In a screw-driven lift table, each of four travelling nuts pushes the table up through a spacer column. You design the column's middle piece; a steel ring closes each end.

Datum is the upper face of the lower ring. The upper ring's lower face is 421 mm above it. Both rings are 120 mm outside and 63.5 mm inside, and are faced parallel after they have been joined to your piece.

The nut's body, 63 mm in diameter, stands up through the lower ring to 62 mm. A 40 mm screw passes through the full length. Around your piece, M8 cap screws with 13 mm heads sit on a 100 mm circle in the lower ring and are driven from above.

The table and load weigh 18 kN. If the table rocks, two of the four columns carry it all. Clean and dry inside a bellows; 80 a year.

The room is a ring: outside the 63 mm nut and inside the screw heads, which begin at 87 mm diameter. Standard 76.1 × 5 mm steel tube fits between. Its 66.1 mm bore leaves 1.5 mm round the nut, and there are 5.4 mm to the screw heads, enough for a weld and a hex key.

S235 welds readily to the rings. Each tube is simply sawn to 421 mm. The cut needs no fine tolerance, because the rings are faced after welding and set the final length.

Strength doesn't decide the wall. With two columns carrying 18 kN, each takes 9 kN on 1,117 mm², which is 8 MPa, and at this length buckling is far off. The 5 mm wall is there for the welds: it stands up to the heat without drawing the rings far out of square.

The model, in build123d:

```python
"""Lift tube."""

from functools import cache
from build123d import *

HEAD_LOW = 1463
NUT_LOW = 1003
NUT_FLANGE_T = 16
LIFT_TUBE_D = 76.1
LIFT_TUBE_WALL = 5
RING_T = 12
SPOT_DEEP = 1
HEAD_SEAT = HEAD_LOW + SPOT_DEEP
X, Y, Z = Vector(1, 0, 0), Vector(0, 1, 0), Vector(0, 0, 1)
CUT = Mode.SUBTRACT
PLANES = {"x": (Plane.YZ, X), "y": (Plane.XZ, Y), "z": (Plane.XY, Z)}


def discs(d, *centres):
    with BuildSketch() as sketch:
        with Locations(*(centres or [(0, 0)])):
            Circle(d / 2)
    return sketch.sketch


def prism(sketch, axis, start, end, mode=Mode.ADD, on=Location()):
    """Extrudes a sketch along an axis; it is drawn in (y, z), (x, z) or (x, y)."""
    plane, way = PLANES[axis]
    extrude(on * Pos(way * start) * plane.location * sketch, end - start, dir=turned(on, way), mode=mode)


def turned(frame, way):
    return (frame * Pos(way)).position - frame.position


def rod(d, axis, start, end, *centres):
    prism(discs(d, *centres), axis, start, end)


def holes(d, axis, start, end, *centres, on=Location()):
    prism(discs(d, *centres), axis, start, end, CUT, on)


LIFT_TUBE_L = HEAD_SEAT - NUT_LOW - NUT_FLANGE_T - 2 * RING_T


@cache
def make_lift_tube():
    with BuildPart() as part:
        rod(LIFT_TUBE_D, "z", 0, LIFT_TUBE_L)
        holes(LIFT_TUBE_D - 2 * LIFT_TUBE_WALL, "z", 0, LIFT_TUBE_L)
    return part.part


result = make_lift_tube()
```
